A steel cover, 500 x 1,889 x 1 mm, folds up when it's lifted by its ends. With its fans it weighs about 9 kg. Rows of air slots take up to 275 mm out of its width. Please stiffen it lengthwise with a part spot-welded inside, one along each side.

Datum: the cover's middle, on its inner face. The fans reach out to x 185. On one side, power supplies reach out to x 192, 8.7 mm in from the cover. Cable looms run lengthwise from x 205 outward, and slack leads lie among them, which must not get into the fans. Other leads cross underneath, 22 mm in from the cover. The housing's end flanges begin at y ±929. Fan leads run along the stiffener and need somewhere to be tied about every 120 mm.

That makes 2,000 a year, for dry rooms.

An angle does all three jobs: its foot takes the spot welds, and its wall stiffens the cover, fences off the looms and holds the ties. It's a laser-cut strip of 1 mm DC01, the same steel thickness as the cover, which suits spot welding, and it's folded once.

The foot is 14 mm wide, to fit beside the fans with room for the electrode. The wall is 20 high, just under the crossing leads, and the length is 1,800.

Carried by its ends, the bare cover would see about 250 MPa where the sheet is whole and 550 MPa across the air slots, well past the steel's yield point, and sag by hundreds of millimetres. Two ribs, each working with its half of the sheet, give about 5,500 mm⁴, or 5,100 across the slots, and the sag comes down to 8 mm or so.

Fifteen 4 mm holes, 116 apart and 13 mm up the wall, take the cable ties.

CAD program (CadQuery, mm):

```python
"""Cover rib. The origin is at mid-length on the wall's outer face, which stands at x 202 on the cover's inner face;
z points into the housing. The other side's rib is the same part, turned half round."""

import cadquery as cq

SHEET = 1
BEND = 1
MODULE_PITCH = 232
RIB_L = 1800
RIB_W = 14
RIB_H = 20
TIE_HOLE = 4
TIE_Z = 13
TIES = [k * MODULE_PITCH / 2 for k in range(-7, 8)]

rib = (
    cq.Workplane("XZ")
    .moveTo(-RIB_W, 0)
    .lineTo(-(BEND + SHEET), 0)
    .tangentArcPoint((0, BEND + SHEET), relative=False)
    .lineTo(0, RIB_H)
    .lineTo(-SHEET, RIB_H)
    .lineTo(-SHEET, BEND + SHEET)
    .tangentArcPoint((-(BEND + SHEET), SHEET), relative=False)
    .lineTo(-RIB_W, SHEET)
    .close()
    .extrude(RIB_L / 2, both=True)
)

rib = (
    rib.copyWorkplane(cq.Workplane("YZ"))
    .pushPoints([(y, TIE_Z) for y in TIES])
    .hole(TIE_HOLE, SHEET)
)

result = rib
```
